At the top of a crane-hung glass lifter, this piece carries the lifting eye forward from the upright mast, a 60 mm square tube. Measured from the mast's axis, the eye's two legs of 20 mm round bar stand 190 mm forward, one on each side, with 60 mm clear between them. A 10 mm thick gusset supports the piece from below, out to 190 mm, and a 6 mm plate closes its front end. The hook pulls up with 4.5 kN, and a pane of glass may stand 246 mm in front of the mast's axis. It works outdoors; 300 are needed a year.

The legs leave 60 mm between them, so a 60 mm square tube fills the gap and gives each leg a flat side to be welded to. I take the mast's own size in S355, with a 4 mm wall. At the mast's front face the hook's moment is 4.5 kN × 0.16 m = 720 N m. The section modulus is about 14.7 cm³, so the tube sees 49 MPa even without the gusset's help.

The rear end is sawn at 45°, to meet a like cut on the mast: the corner closes without a cap. The front end is square. It lies 204 mm from the mast's axis, 4 mm beyond the bar's front edge, so the legs bear on the tube over their full width. With its closing plate the head ends at 210 mm, 36 mm short of the glass. Two saw cuts make the whole piece.

The model, in build123d:

```python
"""Mast head, drawn along z: the square front end is at z = 0, the mast's axis crosses at z = 204, and +y is up."""

from build123d import *

THIN_PLATE = 6
HEAVY_WALL, HEAVY_R = 4, 7  # wall and outer corner radius, the same as the mast's
MAST = 60
HEAD_REACH = 180
HEAD_L = HEAD_REACH + MAST / 2 - THIN_PLATE


def tube_section(plane, width, height, wall, radius):
    with BuildSketch(plane) as section:
        RectangleRounded(width, height, radius)
        RectangleRounded(width - 2 * wall, height - 2 * wall, radius - wall, mode=Mode.SUBTRACT)
    return section.sketch


with BuildPart() as part:
    extrude(tube_section(Plane.XY, MAST, MAST, HEAVY_WALL, HEAVY_R), HEAD_L + MAST)
    split(bisect_by=Plane((0, 0, HEAD_L), z_dir=(0, 1, -1)))

result = part.part
```
